A processor socket has threaded bosses, but not where our cooler's sprung screws come down. We want one part that bridges the difference at either end of the socket, two per cooler, 40,000 a year.

Datum: the boss tops at z = 0, the socket's middle at x = y = 0. The bosses take M3.5 screws with 7 mm heads. They lie at y = 45.3 from the middle; at one end they are 46 mm apart, at the other 65.2 mm.

The part carries two self-clinching M4 standoffs, with a 7.1 mm shank, at x = ±27, y = 54. Each is pulled upward with 86 N. Their tops must stand 8 mm over the boss tops, and the standoffs are 8 mm long.

The cooler's own screw heads come down to z = 3.6 at x = ±33.5, y = 38.5. Keep within y = 67.

Both boss spacings fit on one bar: four 4 mm holes at x = ±23 and ±32.6, of which two are used at each end. That makes one stamping, with no second one to mix it up with.

It is flat DC01 steel, 2 mm thick, pierced at one station and blanked at the next, then nickel plated. Being flat, it lies straight on the bosses, and standoffs pressed in flush with its underside end at the 8 mm asked for.

The standoffs pull 8.7 mm outside the bosses' line: 86 x 8.7 = 750 N·mm each. Half the bar's width there, less two holes, is 29.5 mm, which gives about 40 MPa on average, against a yield of about 140. The 2 mm also leaves 1.6 mm under the cooler's screw heads.

The outline runs from y = 40.5 to 62 and is 75 mm wide. Between the standoffs it is cut back to y = 50, where nothing pulls.

The standoffs' centres lie 8 mm from the edge at y = 62, which is still within the 67 allowed. An M4 self-clinching standoff needs about that much: with the edge at y = 60 it would have only 6 mm, and the edge would bulge and the grip weaken. The standoffs' holes are 7.2 mm, so that the 7.1 mm shanks enter freely before they are pressed. Holes of 7.1 mm would leave them no room, least of all after plating.

The model, in CadQuery:

```python
"""Socket bar. It has the holes of both pairs of bosses, and so fits either end of the socket."""

import cadquery as cq

post_x = 27
post_y = 54
post_hole_d = 7.2  # the standoffs' shanks are 7.1
posts = [(sx * post_x, post_y) for sx in (-1, 1)]
post_edge = 8  # from a standoff's centre to the edge, so that the edge doesn't bulge
socket_y, socket_xs = 45.3, (23, 32.6)  # SP3 and sTR5: two pairs of M3.5 bosses, 90.6 apart, 46 and 65.2 wide
bar_t = 2
bar_hole_d = 4
bar_half = [(15, 50), (21, post_y + post_edge), (33, post_y + post_edge), (37.5, 50), (37.5, 40.5)]
bar_corner_r = 5
bar_end_r = 3  # the two corners at the low y side
bar_holes = [(s * x, socket_y) for x in socket_xs for s in (-1, 1)]


def whole(half):
    """A half outline and its mirror image."""
    return half + [(-x, y) for x, y in reversed(half)]


result = (
    cq.Workplane("XY")
    .polyline(whole(bar_half))
    .close()
    .extrude(bar_t)
    .edges("|Z and (not <Y)")
    .fillet(bar_corner_r)
    .edges("|Z and <Y")
    .fillet(bar_end_r)
    .faces(">Z")
    .workplane(origin=(0, 0, 0))
    .pushPoints(bar_holes)
    .hole(bar_hole_d)
    .pushPoints(posts)
    .hole(post_hole_d)
)
```
